- A toy robot's right thigh is a closed shell; this is the half toward the body. It takes the hip's torque, up to 0.1 N m, and 5 N of weight.
- Datum: hip axis at the seam with the outer half; y back, z up, w toward the body (mm).
- Hip crank: 6.8 square from w 15.6 to 8, with a 10.4 round shoulder at w 15.6.
- Fixed pelvis face at w 15.8. From it a post, 8.2 across with upright fins to 6 above and below, reaches w 1.2 at y 15, z −3. The thigh swings 12° each way round it.
- Leg bar: hangs on a steel pin in that post and runs down inside the shell to the shin, between w 1 and −7; it comes out at the lower rear.
- Front trim: two 3.5 pegs on the seam, at z −14 and −40.
- Outer half: boss with a 4.6 spigot, 1.2 high, for a 2.3 × 8 screw at y −7, z −32.5.
- Knee at z −57: shin tube about 7.5 across; fork face at w 6.95.
- Motor lead: two 0.8 wires from a 5 mm hole in the pelvis at y −8.8, z −6, down to the knee.
- 100,000 a year.

The hip's torque enters here, so the crank's square sits in a 6.9 mm square hole, 7.6 mm long, inside a column 11.6 mm across. About 0.1 mm of play lets it be assembled by hand. Round the hip the shell is cut flat at w 15.6, which leaves 0.2 mm to the pelvis.

The fixed post would block a closed wall. A window right through the rear of the shell lets the thigh swing round it.

The lead's hole lies 10.7 mm from the axis and moves 2.2 mm at full swing, so it is 7 mm against the pelvis's 5. Lower down, a rib with a narrowing slot grips the two wires before the shell is closed.

At the knee the tongue's face is at w 6.7, 0.25 mm inside the fork. The screw's well opens on this side, out of sight. The piece is injection moulded in ABS with 1.8 mm walls, and all these features draw in one direction. A plain hole, 5.5 mm across, lies below the hip; only the left thigh, this one's mirror image, needs it, for a screwdriver.

The part in build123d (millimetres):

```python
"""Right thigh inner."""

import math
from bisect import bisect
from functools import cache
from itertools import accumulate
from build123d import *

FRONT = Plane.XZ
SIDE = Plane.YZ
WALL = 1.8
DRAFT = 1
PIN_DRAFT = 0.75
SKIN_DRAFT = 1.5
REACH = 60  # further than any shell is deep
PEG_HOLE_D = 3.6
WELL_D = 5
PILOT_D, PILOT_DEPTH, CLEAR_D, TUBE_D, BOSS_D, SPIGOT_D, SPIGOT, SEAT = 1.9, 17, 2.5, 7.4, 4.9, 4.6, 1.2, 2.8
THIGH_LENGTH = 57
LEG_X = 42
THIGH_X = 39
HIP_FACE = 23.2
BAR_WIDTH = 8
CRANK_SQUARE = 6.8
CRANK_END = 31
HIP_STOP_R = 11
HIP_WIRE = (-8.8, -6)
THIGH = ((-56, -18, 14, 15.5, 11, 3.4, 3.4), (-46, -17.5, 17, 17.7, 15.5, 3.4, 3.6), (-32, -17, 19, 17.3, 19, 3.2, 3.8), (-19, -17, 19, 15, 19.5, 3, 3.8), (-6, -16.3, 19, 12.5, 18, 2.8, 3.6),
         (4, -14.8, 16, 10, 17, 2.6, 3.4), (10, -11.3, 11.5, 6.5, 15, 2.4, 3), (14, -6, 6, 4, 10, 2.2, 2.4), (15.3, -2.5, 2.5, 3, 5, 2, 2))
THIGH_SIDE = [(-25, 15.2), (-25, -53.5), (6, -53.5), (25, -41), (25, 15.2)]
TONGUE = [(-10, -43), (-10, -67, 9.8), (8.5, -67, 8), (8.5, -43)]
TONGUE_HALF = 9.7
KNEE_D = 15.5
THIGH_SCREWS, BAR_WINDOW, BAR_SLOT = [(-7, -32.5)], (9.6, 25, -12.8, 7), (8.7, 25, -56, -44)
THIGH_CLIP = (5, -28)
THIGH_PANEL = [(-12, -25), (-4, -21.5), (13, -20), (13, -42), (7, -46.5), (-11, -46.5)]
FRONT_TRIM_PEGS = [(0, -14), (0, -40)]
SIDE_TRIM_PEG, ACCESS_D = (0, -HIP_STOP_R), 5.5  # takes a trim's peg in the outer half; in the left thigh, this one's mirror image, a screwdriver also passes here


def sin(degrees):
    return math.sin(math.radians(degrees))


def cos(degrees):
    return math.cos(math.radians(degrees))


def tan(degrees):
    return math.tan(math.radians(degrees))


def rectangle(u0, u1, v0, v1, r=0):
    return [(u0, v0, r), (u1, v0, r), (u1, v1, r), (u0, v1, r)]


def inward(outline, inset):
    """Each corner (u, v, radius) of an outline that is moved in by inset, as one point or as the three of its arc."""
    points = [Vector(*p[:2]) for p in outline]
    hand = math.copysign(1, sum(a.cross(b).Z for a, b in zip(points, points[1:] + points[:1])))
    corners = []
    for k, p in enumerate(points):
        come, go = (p - points[k - 1]).normalized(), (points[(k + 1) % len(points)] - p).normalized()
        p = p + Vector(0, 0, hand).cross(come + go) * (inset / (1 + come.dot(go)))
        if len(outline[k]) < 3 or not outline[k][2]:
            corners.append([p])
            continue
        radius, half = max(outline[k][2] - inset * math.copysign(1, hand * come.cross(go).Z), 0.2), come.get_angle(go) / 2
        corners.append([p - come * radius * tan(half), p + (go - come).normalized() * radius * (1 / cos(half) - 1), p + go * radius * tan(half)])
    return corners


def ring(plane, outline, w, inset=0):
    """The outline as a wire at the height w, or draped over a surface if w is a function of u and v."""
    lift = lambda p: plane.from_local_coords((p.X, p.Y, w(p.X, p.Y) if callable(w) else w))
    corners, edges = inward(outline, inset), []
    for corner, following in zip(corners, corners[1:] + corners[:1]):
        if len(corner) == 3:
            edges.append(Edge.make_spline([lift(p) for p in corner]) if callable(w) else Edge.make_three_point_arc(*map(lift, corner)))
        a, b = corner[-1], following[0]
        edges.append(Edge.make_spline([lift(a + (b - a) * k / 4) for k in range(5)], parameters=[0, 1, 2, 3, 4]) if callable(w) else Edge.make_line(lift(a), lift(b)))
    return Wire(edges)


def tiers(plane, outline, *levels):
    """A solid through the outline at each (w, inset)."""
    return Solid.make_loft([ring(plane, outline, w, inset) for w, inset in levels], ruled=True)


def pad(plane, outline, root, tip, inset=0, bevel=0, draft=DRAFT):
    """The outline at the height root, narrowing toward tip, where its edge may be bevelled."""
    drop = math.copysign(bevel, tip - root)
    levels = [(root, inset), (tip - drop, inset + abs(tip - drop - root) * tan(draft))]
    return tiers(plane, outline, *levels, *[(tip, levels[1][1] + bevel)] * bool(bevel))


def rib(plane, outline, root, tip, inset=0, draft=PIN_DRAFT):
    """The outline at the height tip, widening toward root."""
    return tiers(plane, outline, (root, inset - abs(tip - root) * tan(draft)), (tip, inset))


def post(plane, at, d, root, tip, draft=PIN_DRAFT):
    """A round post or core pin, d across at its tip."""
    length, base = abs(tip - root), Plane(plane.from_local_coords((*at, root)), x_dir=plane.x_dir, z_dir=plane.z_dir * math.copysign(1, tip - root))
    return Solid.make_cone(d / 2 + length * tan(draft), d / 2, length, base) if draft else Solid.make_cylinder(d / 2, length, base)


def turned(plane, profile, at=(0, 0), side=1):
    """A profile of (radius, w) revolved about the plane's normal through at; it is closed along the axis unless it ends where it began."""
    points = profile[:-1] if profile[0] == profile[-1] else [(0, profile[0][1])] * bool(profile[0][0]) + profile + [(0, profile[-1][1])] * bool(profile[-1][0])
    face = Face(Wire.make_polygon([plane.from_local_coords((at[0] + r, at[1], side * w)) for r, w in points]))
    return Solid.revolve(face, 360, Axis(plane.from_local_coords((*at, 0)), plane.z_dir))


def cut(*tools):
    add(list(tools), mode=Mode.SUBTRACT)


def keep(plane, side):
    """Trims the piece at the parting."""
    add(pad(plane, rectangle(-400, 400, -400, 400), 0, 400 * side, draft=0), mode=Mode.INTERSECT)


def between(rows, run, s):
    k = min(max(bisect(run, s), 1), len(rows) - 1)
    t = (s - run[k - 1]) / (run[k] - run[k - 1])
    return tuple(a + (b - a) * t for a, b in zip(rows[k - 1], rows[k]))


def lengths(rows):
    return [0, *accumulate(math.hypot(b[0] - a[0], max(abs(q - p) for p, q in zip(a[1:5], b[1:5]))) for a, b in zip(rows, rows[1:]))]


@cache
def stations(rows, inset):
    """Close rows on curves that pass through the given ones without overshoot, moved in by inset square to each curve."""
    run = lengths(rows)
    steps = [b - a for a, b in zip(run, run[1:])]
    rates = [[(q - p) / h for p, q in zip(a, b)] for a, b, h in zip(rows, rows[1:], steps)]
    slopes = [rates[0], *([2 * p * q / (p + q) if p * q > 0 else 0 for p, q in zip(a, b)] for a, b in zip(rates, rates[1:])), rates[-1]]
    fine = [tuple((1 + 2 * t) * (1 - t) ** 2 * a + t * (1 - t) ** 2 * h * p + t * t * (3 - 2 * t) * b + t * t * (t - 1) * h * q for a, b, p, q in zip(rows[k], rows[k + 1], slopes[k], slopes[k + 1]))
            for k, h in enumerate(steps) for t in (i / 12 for i in range(12))] + [rows[-1]]
    if not inset:
        return fine
    first, last = fine[0][0], fine[-1][0]
    places = [first + inset + (r[0] - first) * (1 - 2 * inset / (last - first)) for r in fine]
    columns = []
    for i, out in ((1, -1), (2, 1), (3, 1), (4, 1)):
        curve = []
        for a, r, b in zip(fine[:1] + fine, fine, fine[1:] + fine[-1:]):
            along, rise = b[0] - a[0], out * (b[i] - a[i])
            curve.append((r[0] + inset * rise / math.hypot(along, rise), out * r[i] - inset * along / math.hypot(along, rise)))
        found = [[p[1] + (q[1] - p[1]) * (v - p[0]) / (q[0] - p[0]) for p, q in zip(curve, curve[1:]) if min(p[0], q[0]) <= v < max(p[0], q[0])] or [min(curve[0], curve[-1], key=lambda p: abs(p[0] - v))[1]] for v in places]
        columns.append([out * (min if inset > 0 else max)(sizes) for sizes in found])
    return [(v, *sizes, *r[5:]) for v, r, *sizes in zip(places, fine, *columns)]


def arch(fine, run, s, side, inset):
    """The half section at s along the rows as (u, w) points; it starts a little past the parting, and leans in by the draft."""
    (v, u0, u1, *sizes), a, b = (between(fine, run, s + d) for d in (0, -1, 1))
    steep = min(math.hypot(1, max(abs(b[1] - a[1]), abs(b[2] - a[2])) / max(b[0] - a[0], 0.01)), 4)
    start, half, power = 0.8 + inset / 10, (u1 - u0) / 2, 2 / sizes[2 + (side < 0)]
    high = sizes[side < 0] + start
    lean = min(tan(SKIN_DRAFT) * steep * high, half / 2)
    turns = [(sin(k) ** power if 0 < k < 180 else 0, math.copysign(abs(cos(k)) ** power, cos(k))) for k in range(181)]
    return v, [((u0 + u1) / 2 + (half - lean * rise) * across, high * rise * (1 + sum(sizes[4:]) * across) - start) for rise, across in turns], lean / high


def spaced(points, count):
    run = [0, *accumulate(math.dist(a, b) for a, b in zip(points, points[1:]))]
    return [between(points, run, run[-1] * k / count) for k in range(count + 1)], run[-1] / count


@cache
def lofted(rows, side, inset):
    fine = stations(rows, inset)
    run, wires = lengths(fine), []
    count = min(max(round(lengths(rows)[-1] / 4.5), 10), 32)
    for k in range(count + 1):
        if side:
            v, points, lean = arch(fine, run, run[-1] * k / count, side, inset)
            points, step = spaced(points, 14)
            points = [Vector(u, v, side * w) for u, w in points]
            ways = [Vector(-lean, 0, way * side).normalized() * step for way in (1, -1)]
            wires.append(Wire([Edge.make_spline(points, ways, parameters=list(range(15)), scale=False), Edge.make_line(points[-1], points[0])]))
        else:
            loop = []
            for way in (1, -1):
                v, points, lean = arch(fine, run, run[-1] * k / count, way, inset)
                loop += [Vector(u, v, way * w) for u, w in spaced([(points[0][0], 0), *(p for p in points if p[1] > 0.3), (points[-1][0], 0)], 14)[0][::way][:-1]]
            wires.append(Wire([Edge.make_spline(loop[21:] + loop[:21], periodic=True, parameters=list(range(29)))]))
    return Solid.make_loft(wires)


def skin(rows, plane, side, inset=0):
    """The smooth body through the rows: its half on that side of the plane, or all of it for side 0."""
    return lofted(rows, side, inset).moved(plane.location)


def depth(rows, side, inset=0):
    """How far the skin stands from the parting, as a function of u and v."""
    fine = stations(rows, inset)
    run, places = lengths(fine), [r[0] for r in fine]

    def at(u, v):
        if not places[0] < v < places[-1]:
            return 0
        points = arch(fine, run, between([(s,) for s in run], places, v)[0], side, inset)[1][::-1]
        return max(between(points, [p[0] for p in points], u)[1], 0) if points[0][0] < u < points[-1][0] else 0
    return at


def panel(rows, plane, side, outline, proud, bevel=1):
    """A raised panel with a bevelled edge; a negative proud gives the cutter of a sunk one."""
    low, high = depth(rows, side, max(-proud, 0)), depth(rows, side, min(-proud, 0))
    levels = [(-4 * side, 0), (lambda u, v: side * (low(u, v) - 1), 0), (lambda u, v: side * (high(u, v) + 1), bevel * math.copysign(1.6, proud)), (REACH * side, bevel * math.copysign(1.6, proud))]
    return tiers(plane, outline, *levels) & skin(rows, plane, side, -proud) if proud > 0 else tiers(plane, outline, *levels) - skin(rows, plane, side, -proud)


def columns(plane, spots, side, wells):
    """The columns that stand in a half shell: tubes for the screws' heads, or bosses for their threads."""
    return [post(plane, spot, TUBE_D if wells else BOSS_D, side * REACH, -3 * side) for spot in spots]


def well(plane, spot, side, meet=0):
    steps = [(SPIGOT_D / 2 + 0.1, meet - 1), (SPIGOT_D / 2 + 0.1, meet + SPIGOT), (CLEAR_D / 2, meet + SPIGOT), (CLEAR_D / 2, meet + SEAT), (WELL_D / 2, meet + SEAT)]
    return turned(plane, steps + [(WELL_D / 2 + REACH * tan(0.6), meet + REACH)], spot, side)


def pilot(plane, spot, mouth, floor):
    way = math.copysign(1, floor - mouth)
    deep = min(abs(floor - mouth), PILOT_DEPTH)
    return turned(plane, [(PILOT_D / 2 + 0.6, way * mouth - 0.3), (PILOT_D / 2, way * mouth + 0.3), (PILOT_D / 2 - deep * tan(0.55), way * mouth + deep)], spot, way)


def fasten(plane, spots, side, wells, room):
    """Finishes the columns: a well in each tube, or a spigot and a pilot hole down to the wall of the room in each boss."""
    if wells:
        return cut(*[well(plane, spot, side) for spot in spots])
    walls = [max((point - plane.origin).dot(plane.z_dir) * side for point, _ in room.find_intersection_points(Axis(plane.from_local_coords((*spot, 0)), plane.z_dir))) for spot in spots]
    add([post(plane, spot, SPIGOT_D, side * 0.5, -side * SPIGOT, 1.5) for spot in spots])
    cut(*[pilot(plane, spot, -side * SPIGOT, side * (wall - 0.6)) for spot, wall in zip(spots, walls)])


def clip(plane, spot, side, tip):
    """A rib with a slot in its tip, into which a pair of wires is pressed before the shell is closed."""
    u, v = spot
    return rib(plane, rectangle(u - 2.7, u + 2.7, v - 0.65, v + 0.65), 30 * side, tip * side, draft=0.5) - pad(plane, rectangle(u - 0.95, u + 0.95, v - 2, v + 2), (tip - 1) * side, (tip + 3) * side, draft=2.5)


def square(size):
    return rectangle(-size / 2, size / 2, -size / 2, size / 2, 0.4)


THIGH_KNEE = (0, -THIGH_LENGTH)
THIGH_FLAT = HIP_FACE + 0.2 - THIGH_X


@cache
def thigh_form(side, inset=0):
    body = skin(THIGH, SIDE, side, inset) & pad(SIDE, THIGH_SIDE, -2 * side, 30 * side, inset)
    reliefs = [post(SIDE, THIGH_KNEE, KNEE_D + 0.8 + 2 * inset, 30 * side, -3 * side)] + [post(SIDE, (0, 0), 43 + 2 * inset, -30, THIGH_FLAT + inset, 10)] * (side < 0)
    return body.cut(*reliefs).fuse(pad(SIDE, TONGUE, -(0.5 + inset) * side, LEG_X - THIGH_X + (TONGUE_HALF - inset) * side, inset))


def thigh_notches(side):
    """Openings for the leg bar at hip and knee, and holes on the seam for the front trim's pegs."""
    outer = LEG_X - THIGH_X + BAR_WIDTH / 2 + 0.3
    window = pad(SIDE, rectangle(*BAR_WINDOW, 2), -2, outer) if side > 0 else rib(SIDE, rectangle(*BAR_WINDOW, 2), -25, 2, draft=1)
    return [window, pad(SIDE, rectangle(*BAR_SLOT), -2 * side, outer if side > 0 else -5)] + [post(FRONT, spot, PEG_HOLE_D, 12, 22, 0) for spot in FRONT_TRIM_PEGS]


@cache
def thigh_half(side):
    room, end = thigh_form(side, WALL), CRANK_END - THIGH_X
    stands = columns(SIDE, THIGH_SCREWS, side, side < 0) + [post(SIDE, THIGH_KNEE, 11, 30 * side, -3 * side)] + [post(SIDE, (0, 0), 11.6, -30, end), clip(SIDE, THIGH_CLIP, -1, 1.8)] * (side < 0)
    with BuildPart() as thigh:
        add(thigh_form(side))
        if side > 0:
            add(panel(THIGH, SIDE, 1, THIGH_PANEL, 0.8))
        cut(room.cut(*stands))
        keep(SIDE, side)
        cut(*thigh_notches(side), post(SIDE, THIGH_KNEE, TUBE_D + 0.2, 20 * side, -side, 0.8), post(SIDE, SIDE_TRIM_PEG, ACCESS_D, 5 * side, 25 * side, 0))
        if side > 0:
            add(post(SIDE, (0, 0), 5.6, 10.2, end))  # takes the hip crank's screw
            cut(pilot(SIDE, (0, 0), end, 9))
        else:
            cut(pad(SIDE, square(CRANK_SQUARE + 0.1), THIGH_FLAT - 0.5, end + 0.5, draft=0.5), post(SIDE, HIP_WIRE, 7, -25, -10, 0))
        fasten(SIDE, THIGH_SCREWS, side, side < 0, room)
    return thigh.part


part = thigh_half(-1)

with BuildPart() as mirrored:
    add(part)
    mirror(about=Plane.YZ, mode=Mode.REPLACE)

result = mirrored.part
```
